In a lifting drive, a toothed steel comb grips each strand of roller chain. It lies in a grooved block, and this part shuts the block and passes the comb's pull on.

Datum: the middle of the block's top face, with y along the chain.

- Block: 50 mm wide, 80 mm long. Its groove is 17.2 mm wide and runs along y.
- Comb: 6 mm thick, with a tenon 50.8 mm long that rises 8 mm above the block's face and has 1 mm chamfers at its top ends. Its shoulders below are wider and must be held down.
- Four M6 screws on 34 x 56 mm run through this part and the block.
- Pull along y: up to 3.2 kN when the drive's brake closes, in either direction.
- Chain oil, and 1.5 m strokes all day.
- 160 a year.

The cap must hold the comb down and keep it from sliding along the chain. A slot for the tenon does both, since the comb's shoulders bear against the plate's underside.

I use 8 mm S235, as thick as the tenon is high, so nothing stands out. Laser cutting gives the outline and slot; the four 6.6 mm holes are drilled. The slot is 6.4 x 51.2 mm, 0.4 mm larger than the tenon each way, so that the comb can settle between the chain's rollers before the screws are tightened.

The pull bears on the slot's end: 3,200 N on 6 x 7 mm, beside the tenon's chamfer, is 76 MPa. Behind it, 14.4 mm of plate remain. The cap is 54 x 80 mm with rounded corners, and is zinc-plated.

CAD program (FreeCAD, mm):

```python
"""Anchor cap."""

import FreeCAD as App
import Part
from FreeCAD import Vector

CHAIN_PITCH = 12.7
ANCHOR_W = 50
ANCHOR_L = 80
ANCHOR_CAP_T = 8
ANCHOR_BOLTS = (34, 56)
COMB_T = 6
COMB_SEATS = 4
COMB_PLAY = 0.4
COMB_TENON = COMB_SEATS * CHAIN_PITCH
CLEAR = {4: 4.5, 5: 5.5, 6: 6.6, 8: 9, 10: 11, 12: 13, 16: 17.5}


def four(wide, long, x=0, y=0):
    return [(x + i * wide / 2, y + j * long / 2) for i in (-1, 1) for j in (-1, 1)]


def block(wide, long, height):
    """Box centred on the origin in x and y, standing on z = 0."""
    return Part.makeBox(wide, long, height, Vector(-wide / 2, -long / 2, 0))


def pierce(shape, spots, diameter):
    """Round holes through the cap."""
    holes = [Part.makeCylinder(diameter / 2, ANCHOR_CAP_T, Vector(x, y, 0)) for x, y in spots]
    return shape.cut(holes)


cap = block(ANCHOR_W + 4, ANCHOR_L, ANCHOR_CAP_T)
corners = [e for e in cap.Edges if abs(e.CenterOfMass.z - ANCHOR_CAP_T / 2) < 0.01]
cap = cap.makeFillet(4, corners)
cap = cap.cut(block(COMB_T + COMB_PLAY, COMB_TENON + COMB_PLAY, ANCHOR_CAP_T))
cap = pierce(cap, four(*ANCHOR_BOLTS), CLEAR[6])

result = cap
Part.show(result)
```
